A rover's side beam is a closed box of two upright plates around solid blocks. This part closes its top and acts as the upper flange. Lengths run both ways from the beam's pivot; heights from its axis.

- Plates: 46 mm apart inside, 1.5 mm thick, 524 mm long, top edges at 56 mm. They are joined to this part all along a line at 50 mm.
- End blocks: tops at 42 mm, with M5 threads at 214 and 253 mm each way, 12 mm either side of centre.
- An actuator's anchor stands on this part at the pivot. Its foot is 102 mm long, 41.8 mm wide and 12 mm high, with M4 threads in both sides at 15 and 45 mm each way, at a height of 50 mm.
- Bending of 200 N m at the pivot; the lower flange lies 86 mm below.
- The box can't be entered once closed.
- Four a year.

This isn't a stock channel size. At four a year it is milled from flat bar of 50 x 20 mm, sawn to 524 mm, and then drilled. The section is 46 mm wide, 14 mm high and 2 mm thick, in 6061.

It lies with its back on the blocks and its legs pointing up, out of the box. Both ends of every rivet can then be reached, which wouldn't be so with the legs inside. The legs end level with the plates at 56 mm.

The trough between them is 42 mm wide and takes the anchor's foot with 0.2 mm to spare. Four M4 screws a side replace rivets there. The other fourteen holes in each leg are 3.1 mm for rivets on a 30 mm pitch.

Bending puts 200 / 0.086 = 2.3 kN into the flange. At the anchor's holes 122 mm² is left, so the stress is about 19 MPa. Eight 5.5 mm holes in the back take the end blocks' screws.

CAD program (CadQuery, mm):

```python
"""Side upper channel. z = 0 is the underside of its back, 42 mm above the pivot's axis."""

import cadquery as cq

CLEAR = {3: 3.4, 4: 4.5, 5: 5.5, 6: 6.6}
FRONT_Y = -660
MIDDLE_Y = 0
PIVOT_Y = (FRONT_Y + MIDDLE_Y) / 2
BEAM_H = 112
BEAM_W = 46
CHANNEL_H, CHANNEL_T = 14, 2
WEB_Z = BEAM_H / 2 - CHANNEL_H
SIDE_SPAN = MIDDLE_Y - PIVOT_Y
PLATE_SHORT = 68
BEAM_RIVET, RIVET_PITCH, RIVET_Z = 3, 30, 50
BLOCK_SCREW_X = (-116, -77)
BLOCK_SCREW_Y = 12
ANCHOR_SCREW_X = [(k - 1.5) * RIVET_PITCH for k in range(4)]


def both(size):
    return (-size, size)


def mirrored(sizes):
    return [x for size in sizes for x in both(size)]


SIDE_BEAM = (SIDE_SPAN, (0,))  # span, anchors


def seam(beam):
    """Where the rivets of one seam are, and the anchors' screws that stand in for some of them."""
    span, anchors = beam
    count = int((span - PLATE_SHORT + RIVET_PITCH / 2 - 2 * BEAM_RIVET) // RIVET_PITCH)
    screws = [a + x for a in anchors for x in ANCHOR_SCREW_X]
    return [x for k in range(-count, count) if (x := (k + 0.5) * RIVET_PITCH) not in screws], screws


def web_screws(beam):
    return [(x, y) for x in mirrored(beam[0] + x for x in BLOCK_SCREW_X) for y in both(BLOCK_SCREW_Y)]


beam = SIDE_BEAM

length, (rivets, screws) = 2 * (beam[0] - PLATE_SHORT), seam(beam)
channel = (
    cq.Workplane("XY")
    .box(length, BEAM_W, CHANNEL_H, centered=(True, True, False))
    .cut(
        cq.Workplane("XY", origin=(0, 0, CHANNEL_T))
        .box(length, BEAM_W - 2 * CHANNEL_T, CHANNEL_H - CHANNEL_T, centered=(True, True, False))
    )
    .pushPoints(web_screws(beam))
    .circle(CLEAR[5] / 2)
    .cutThruAll()
    .copyWorkplane(cq.Workplane("XZ"))
    .pushPoints([(x, RIVET_Z - WEB_Z) for x in rivets])
    .circle((BEAM_RIVET + 0.1) / 2)
    .cutThruAll()
    .copyWorkplane(cq.Workplane("XZ"))
    .pushPoints([(x, RIVET_Z - WEB_Z) for x in screws])
    .circle(CLEAR[4] / 2)
    .cutThruAll()
)

result = channel
```
